- Bridges the nose of a golf trolley and carries the scoop in which the bag's foot stands.
- Datum: floor under the rear axle; x rearward, z up, mm.
- Chassis below: four 4.8 mm screws from underneath, x −478 and −426, y ±70, seat z 112. Its rim, from x −500 rearward, stands up to z 107.
- Scoop below: four 4.8 mm screws, x −536, y ±65 and ±85, seat z 92. Its floor runs back to x −515.
- The bag presses on the scoop with 140 N, up to 35 mm ahead of those screws.
- Two cord anchors: each sits over an upright tab 36 long and 4 thick, outer face y ±87, with an M5 screw at x −449, z 164 and a lock nut inside.
- Battery cover: rests on a 10 mm rubber buffer at x −417, y 0, z 170, sloping 29° down to the nose.
- Front tyres: inner faces at y ±128.
- Visible; rain, sun, knocks. 2,000 a year.

The bag stands ahead of the scoop's screws and tries to tip the scoop's floor up behind them. Six ribs therefore reach down to z 92 just behind the screw row, and the floor bears on their heels. With 21 mm from screws to the floor's rear edge, the four screws share 140 x 56 / 21 = 373 N, about 93 N each, as plain pull. Further back the ribs step up to clear the chassis.

PC-ABS is tough and leaves the mould with a good visible face. Sun makes the plain grade brittle, so it must be a black one with UV stabiliser. The skin is 3.5 mm thick and less than 250 mm wide, which keeps it clear of the tyres. Bosses for all eight screws are cored from below.

Thick ribs and bosses would spoil the visible top with sink marks: where they meet the skin, 60% of its thickness, 2.1 mm, is the limit. Ribs 3 mm thick at the heel would grow by their draft to about 4.1 mm there, so they are 1 mm at the heel and about 2.1 mm at the skin. The floor pushes on the heels with 373 − 140 = 233 N, about 39 N a rib. The tallest ribs are 32 mm high there and 1.3 mm thick on average. With the heel held sideways by friction and a modulus of 2300 MPa, a strip 15 mm wide buckles at 20 x 2300 x 15 x 1.3³ / (12 x 32²) = 123 N, three times the load.

A boss needs about twice its screw's diameter, which makes its wall about 3.4 mm. Each boss therefore stands in a recess 14 mm wide and 1 mm deep in the skin's inner face, which leaves 2.5 mm of skin. Over the chassis screws the skin slopes at up to 27°, and the largest ball that fits into the plastic where boss and skin meet is then up to 4.0 mm, where it would be 4.6 mm without the recess and is 3.8 mm at a rib of 2.1 mm. Over the scoop's screws the skin slopes at about 40°, and the ball is 4.1 mm in place of 4.8 mm. A faint mark may stay over all eight, so the mould gets a fine texture on the visible top, which makes it hard to see.

The tabs for the anchors are part of the moulding, with two small walls behind each that keep the nut from turning. Their cross holes need two slides. The post under the cover is hollow, so that it doesn't mark the surface.

CAD program (build123d, mm):

```python
"""Front carrier."""

import functools
import math
from build123d import *

def tan(angle):
    return math.tan(math.radians(angle))


DRAFT = 0.6  # on ribs and bosses
BIG = 900  # reaches past any piece
PILOT = {2.9: 2.2, 3.5: 2.9, 4.2: 3.4, 4.8: 3.95}  # holes that thread-forming screws cut into
CLEAR = {2.9: 3.2, 3.5: 3.9, 4: 4.5, 4.2: 4.6, 4.8: 5.3, 5: 5.5, 6: 6.6}
SIDES = (-1, 1)  # left, right
SKIN = [
    (-445, 150, 42, 150, 58, 152, 74, 145, 84, 125, 92),
    (-420, 175, 52, 176, 78, 181, 102, 168, 114, 138, 123),
    (-392, 186, 58, 186, 92, 194, 128, 170, 141, 138, 149),
    (-365, 188, 62, 188, 98, 200, 149, 170, 152, 138, 158),
    (-315, 188, 64, 188, 104, 205, 158, 172, 160, 138, 166),
    (-265, 188, 72, 188, 116, 208, 166, 176, 168, 138, 175),
    (-210, 188, 96, 188, 142, 215, 186, 192, 191, 145, 198),
    (-160, 188, 122, 188, 168, 230, 214, 210, 220, 165, 229),
    (-110, 188, 140, 188, 192, 250, 247, 236, 253, 190, 263),
    (-55, 188, 152, 188, 208, 269, 278, 265, 283, 220, 295),
    (0, 188, 156, 188, 212, 276, 287, 276, 292, 228, 305),
    (50, 188, 152, 188, 206, 268, 279, 264, 285, 218, 298),
    (100, 188, 134, 188, 180, 236, 241, 228, 250, 190, 262),
    (140, 188, 104, 188, 146, 199, 192, 186, 201, 152, 211),
    (175, 170, 80, 170, 118, 172, 154, 158, 163, 128, 170),
    (205, 145, 66, 145, 102, 146, 133, 138, 142, 112, 147),
    (240, 98, 56, 98, 92, 99, 120, 95, 127, 78, 131),
]
SKIN_FOOT = 50
SKIN_WALL = 2.5
COVER_SPAN = (-445, -195)
CARRIER_SCREWS = [(x, s * 70) for x in (-478, -426) for s in SIDES]
CARRIER_SEAT = 112
CARRIER = [
    (-550, 98, 42, 98, 66, 101, 88, 104, 92, 94, 93),
    (-530, 108, 46, 108, 78, 119, 100, 121, 103, 102, 104),
    (-510, 118, 50, 118, 83, 133, 108, 135, 111, 110, 113),
    (-485, 129, 50, 129, 86, 147, 118, 149, 121, 120, 123),
    (-458, 136, 50, 136, 86, 153, 120, 155, 122, 125, 124),
    (-430, 137, 50, 137, 86, 150, 120, 151, 122, 122, 124),
    (-404, 135, 50, 135, 86, 144, 120, 143, 122, 118, 124),
]
CARRIER_FOOT, CARRIER_WALL = 84, 3.5
CARRIER_EDGE = [(-560, 96), (-532, 96, 20), (-490, 128, 60), (-440, 133, 70), (-395, 106)]  # side view
CARRIER_ENDS = (-545, -408.5)
COVER_POST = -418  # the post that the cover's nose lies on
SCOOP_Z = 88
SCOOP_WALL = 4
SCOOP_SEAT, SCOOP_SCREW_X = SCOOP_Z + SCOOP_WALL, -536
CARRIER_RIBS = (16, 50, 85)  # from the middle; the scoop's floor bears on their heels
CARRIER_RIB_HEEL = 1  # thickness; draft brings it to about 2.1 at the skin, the limit for sink marks
BOSS_RECESS = (14, 1)  # diameter and depth, in the skin's inner face at each screw boss, against sink marks
SCOOP_SCREWS = [(SCOOP_SCREW_X, s * y) for y in (CARRIER_RIBS[-1], 65) for s in SIDES]  # in one row ahead of the heels, near the scoop's sides
ANCHOR_AT = (-449, 164)
ANCHOR_Y = 92
ANCHOR_FIN = (18, 4)


def outline(corners):
    """A face in XY through corners (x, y) or (x, y, radius)."""
    turns = []
    for before, here, after in zip(corners[-1:] + corners[:-1], corners, corners[1:] + corners[:1]):
        p = Vector(*here[:2])
        if len(here) < 3 or not here[2]:
            turns.append((p,))
            continue
        a, b = ((Vector(*q[:2]) - p).normalized() for q in (before, after))
        half = math.acos(a.dot(b)) / 2
        reach = here[2] / math.tan(half)
        turns.append((p + a * reach, p + (a + b).normalized() * (here[2] / math.sin(half) - here[2]), p + b * reach))
    edges = []
    for turn, following in zip(turns, turns[1:] + turns[:1]):
        if len(turn) > 1:
            edges.append(Edge.make_three_point_arc(*turn))
        if (following[0] - turn[-1]).length > 1e-6:
            edges.append(Edge.make_line(turn[-1], following[0]))
    return Face(Wire(edges))


def inset(corners, by):
    """The same corners with every side moved inward; radii follow."""
    sense = math.copysign(1, sum(a[0] * b[1] - a[1] * b[0] for a, b in zip(corners, corners[1:] + corners[:1])))
    out = []
    for before, here, after in zip(corners[-1:] + corners[:-1], corners, corners[1:] + corners[:1]):
        p = Vector(*here[:2])
        a, b = (p - Vector(*before[:2])).normalized(), (Vector(*after[:2]) - p).normalized()
        q = p + Vector(-a.Y - b.Y, a.X + b.X) * (sense * by / (1 + a.dot(b)))
        radius = max(here[2] - by * math.copysign(1, sense * a.cross(b).Z), 0.3) if len(here) > 2 and here[2] else 0
        out.append((q.X, q.Y, radius))
    return out


def rectangle(x0, x1, y0, y1, r=0):
    return [(x0, y0, r), (x1, y0, r), (x1, y1, r), (x0, y1, r)]


def prism(corners, z0, z1, draft=0):
    """An outline that has its sizes at z0 and narrows toward z1 (or widens, if the draft is negative)."""
    face = Pos(0, 0, z0) * outline(corners)
    if not draft:
        return Solid.extrude(face, (0, 0, z1 - z0))
    far = Pos(0, 0, z1) * outline(inset(corners, abs(z1 - z0) * tan(draft)))
    return Solid.make_loft([face.outer_wire(), far.outer_wire()], ruled=True)


def across(corners, y0=-BIG / 2, y1=BIG / 2):
    """A side view, corners (x, z), drawn through from y0 to y1."""
    return Solid.extrude(Plane.XZ.offset(-y0) * outline(corners), (0, y1 - y0, 0))


def block(x0, x1, y0, y1, z0, z1, r=0, draft=0):
    return prism(rectangle(x0, x1, y0, y1, r), z0, z1, draft)


def rib(x0, x1, y0, y1, tip, root, r=0):
    """A wall with its sizes at the tip, growing toward its root."""
    return block(x0, x1, y0, y1, tip, root, r, -DRAFT)


def peg(x, y, z0, z1, d, draft=0):
    """A round of diameter d at z0 that narrows toward z1."""
    base, height = Plane((x, y, z0), z_dir=(0, 0, z1 - z0)), abs(z1 - z0)
    return Solid.make_cone(d / 2, d / 2 - height * tan(draft), height, base) if draft else Solid.make_cylinder(d / 2, height, base)


def cored(x, y, mouth, end, d):
    """A deep hole, tapered for its core pin."""
    return peg(x, y, mouth, end, d + 0.15, DRAFT)


def boss(x, y, tip, root, d, bore=0):
    """A screw boss, cored for its whole length."""
    post = peg(x, y, tip, root, d, -DRAFT)
    return post.cut(cored(x, y, tip, root, bore)) if bore else post


def rod(a, b, d):
    way = Vector(b) - Vector(a)
    return Solid.make_cylinder(d / 2, way.length, Plane(a, z_dir=way))


def pair(shape):
    """A feature and its mirror image across y = 0."""
    return [shape, shape.mirror(Plane.XZ)]


def cut(*tools):
    add([solid for tool in tools for solid in (tool if isinstance(tool, list) else tool.solids())], mode=Mode.SUBTRACT)


def through(rows, places):
    """Rows at the given places (first column), on smooth curves that pass through the given rows and never overshoot them."""
    rates = [[(v - u) / (b[0] - a[0]) for u, v in zip(a, b)] for a, b in zip(rows, rows[1:])]
    slopes = [rates[0], *([2 * p * q / (p + q) if p * q > 0 else 0 for p, q in zip(a, b)] for a, b in zip(rates, rates[1:])), rates[-1]]
    out = []
    for x in places:
        k = max([0] + [i for i in range(len(rows) - 1) if rows[i][0] <= x])
        h = rows[k + 1][0] - rows[k][0]
        t = (x - rows[k][0]) / h
        out.append([(1 + 2 * t) * (1 - t) ** 2 * a + t * (1 - t) ** 2 * h * p + t * t * (3 - 2 * t) * b + t * t * (t - 1) * h * q
                    for a, b, p, q in zip(rows[k], rows[k + 1], slopes[k], slopes[k + 1])])
    return out


def stations(rows, step, span=None):
    x0, x1 = span or (rows[0][0], rows[-1][0])
    count = round((x1 - x0) / step)
    return through(rows, [x0 + (x1 - x0) * k / count for k in range(count + 1)])


def sunk(grid, wall):
    """A net of points, moved square to its surface by wall. Its four edges keep to their planes."""
    if not wall:
        return grid
    curve = lambda points: Edge.make_spline(list(points), parameters=list(range(len(points)))).geom_adaptor()
    sections, lines = [curve(line) for line in grid], [curve(line) for line in zip(*grid)]
    out = []
    for i, line in enumerate(grid):
        out.append([])
        for j, p in enumerate(line):
            normal = Vector(sections[i].DN(j, 1)).cross(Vector(lines[j].DN(i, 1))).normalized()
            way = Vector(normal.X * (0 < i < len(grid) - 1 and 0 < j < len(line) - 1), normal.Y, normal.Z * (0 < j < len(line) - 1))
            out[-1].append(p + way * (wall / way.dot(normal)))
    return out


def arch(row, foot):
    """Points on one section of a hood: a smooth curve inside the row's corners, from the left foot over the crown to the right."""
    x, crown, y1, z1, y2, z2, y3, z3, y4, z4, y5 = row
    half = [(y1 * 0.6, crown), (y1, z1), (y2, z2), (y3, z3), (y4, z4), (y5, foot)]
    poles = [Vector(x, -y, z) for y, z in half[::-1]] + [Vector(x, 0, crown)] + [Vector(x, y, z) for y, z in half]
    poles = [poles[0] * 2 - poles[1], *poles, poles[-1] * 2 - poles[-2]]
    spots = [(k, t) for k in range(len(poles) - 3) for t in (0, 0.5)] + [(len(poles) - 4, 1)]
    return [(poles[k] * (1 - t) ** 3 + poles[k + 1] * (3 * t**3 - 6 * t * t + 4) + poles[k + 2] * (3 * t * (1 + t - t * t) + 1) + poles[k + 3] * t**3) / 6 for k, t in spots]


def hood(rows, foot, wall=0, step=14, span=None):
    """A solid along x, flat at z = foot. Rows: x, crown height, four corners (y, z) outward, half width at the foot. With wall: the room inside."""
    lines = sunk([arch(row, foot) for row in stations(rows, step, span)], wall)
    return Solid.make_loft([Wire([Edge.make_spline(line, parameters=list(range(len(line)))), Edge.make_line(line[-1], line[0])]) for line in lines])


def skin_at(solid, start, way):
    """Where a line from start first meets a body, and the body's normal there."""
    return min(solid.find_intersection_points(Axis(start, way)), key=lambda hit: (hit[0] - Vector(start)).length)


@functools.cache
def skin(span, wall=0):
    return hood(SKIN, SKIN_FOOT, wall, span=span)


def below(edge, low=30):
    """All that lies under a line of the side view."""
    return edge + [(edge[-1][0], low), (edge[0][0], low)]


@functools.cache
def carrier_body(wall=0):
    return hood(CARRIER, CARRIER_FOOT, wall, step=10)


def carrier_trim():
    """What is cut from the carrier's ends and skirts."""
    x0, x1 = CARRIER_ENDS
    return [*pair(across(below(CARRIER_EDGE), 84, BIG)), across([(x0, 80), (x0 + 1.3, 190), (-600, 190), (-600, 80)]), across([(x1 + 1, 90), (x1 - 0.5, 190), (-380, 190), (-380, 90)])]


@functools.cache
def buffer_seat():
    """The slanted top of the post; a rubber buffer lies between it and the cover."""
    at, normal = skin_at(skin(COVER_SPAN, SKIN_WALL), (COVER_POST - 1, 0, BIG), (0, 0, -1))
    return Plane(at - normal * 3.15, x_dir=(0, 1, 0), z_dir=normal).location


def cover_post(wall=0):
    x, _, z = buffer_seat().position
    return peg(x, 0, z + 9, 125, 12 - 2 * wall, -DRAFT).cut(buffer_seat() * block(-30, 30, -30, 30, -wall, 30))


(fin_x, fin_z), (half, thick) = ANCHOR_AT, ANCHOR_FIN
fin_y = ANCHOR_Y - 5
with BuildPart() as carrier:
    add(carrier_body())
    add(pair(block(fin_x - half, fin_x + half, fin_y - thick, fin_y, fin_z + 5, 135, 0, -DRAFT)))
    add([wall for k in SIDES for wall in pair(rib(fin_x + k * 5.4 - 1.1, fin_x + k * 5.4 + 1.1, fin_y - thick - 3.5, fin_y - 1, fin_z + 4.9, 135))])  # they hold the anchor's nut
    add(cover_post())
    cut(carrier_body(CARRIER_WALL))
    cut(*carrier_trim())
    cut(cover_post(3))
    cut(*[peg(x, y, SCOOP_SEAT, 160, BOSS_RECESS[0], DRAFT) & carrier_body(CARRIER_WALL - BOSS_RECESS[1]) for x, y in CARRIER_SCREWS + SCOOP_SCREWS])
    inside = [boss(x, y, CARRIER_SEAT, 160, 10, PILOT[4.8]) for x, y in CARRIER_SCREWS] + [boss(x, y, SCOOP_SEAT, 160, 10, PILOT[4.8]) for x, y in SCOOP_SCREWS]
    over_chassis = across(below([(-512, SCOOP_SEAT), (-500, 110), (-400, 112)]))
    inside += [wall for y in CARRIER_RIBS for wall in pair(rib(SCOOP_SCREW_X + 3, -414, y - CARRIER_RIB_HEEL / 2, y + CARRIER_RIB_HEEL / 2, SCOOP_SEAT, 160).cut(over_chassis))]
    add([s for f in inside for s in (f & carrier_body(CARRIER_WALL / 2)).solids()])
    cut(*pair(rod((fin_x, fin_y - thick - 2, fin_z), (fin_x, fin_y + 2, fin_z), CLEAR[5])))

result = carrier.part
```
